A prosthetic hand bends at the wrist on a fixed steel bolt with a 2.97 mm shank. The steel rotor that carries the hand is 12.4 mm wide, has a 5 mm bore with small lead-ins, and hangs between two aluminium cheeks, each 2.75 mm from its side face. Design the bearing for one side; the same piece serves both, so 400 are needed a year. It carries up to 400 N radially while the wrist is locked, turns 32° either way by hand under little load, and must also keep the rotor centred between the cheeks. A plate that turns with the rotor lies 5 mm from the bolt's axis beside the rotor. Sweat reaches the joint.

Two jobs meet here, a bearing on the bolt and a spacer to the cheek, and one flanged bush does both. Nickel silver runs on steel and stands up to sweat.

The sleeve is 5.03 mm across, a 0.03 mm press in the rotor, and 4 mm long, so two of them leave 4.4 mm free in the middle of the bore. The flange is 2.7 mm thick, which leaves 0.05 mm to the cheek. Its 9 mm diameter clears the plate by 0.5 mm.

The bore runs through sleeve and flange. Less its lead-in it bears over 6.4 mm, so 400 N is 400 / (3 × 6.4) = 21 MPa. It is reamed to 3.03 mm, because the sleeve closes a little as it is pressed in. Turning gives all these diameters in one clamping.

The part in OpenSCAD (millimetres):

```openscad
// Wrist bush.

$fn = 96;

LEAD_IN = 0.3;
PRESS = 0.03;
ROTOR_BUSH = [5, 4, 9, 2.7];  // sleeve and flange
BOLT_D = 3;
WRIST_BUSH_BORE = BOLT_D + PRESS;  // the bush closes to the bolt's size as it is pressed in

// The half section (radius, z) of a round piece.
module turned(points) {
    rotate_extrude() polygon(points);
}

function wrist_bush_section() =
    let (
        d = ROTOR_BUSH[0],
        length = ROTOR_BUSH[1],
        flange = ROTOR_BUSH[2],
        thick = ROTOR_BUSH[3],
        r = (d + PRESS) / 2,
        inside = WRIST_BUSH_BORE / 2
    )
    [
        [inside + LEAD_IN, 0],
        [flange / 2 - 0.2, 0],
        [flange / 2, 0.2],
        [flange / 2, thick],
        [r, thick],
        [r, thick + length - LEAD_IN],
        [r - LEAD_IN, thick + length],
        [inside, thick + length],
        [inside, LEAD_IN]
    ];

turned(wrist_bush_section());
```
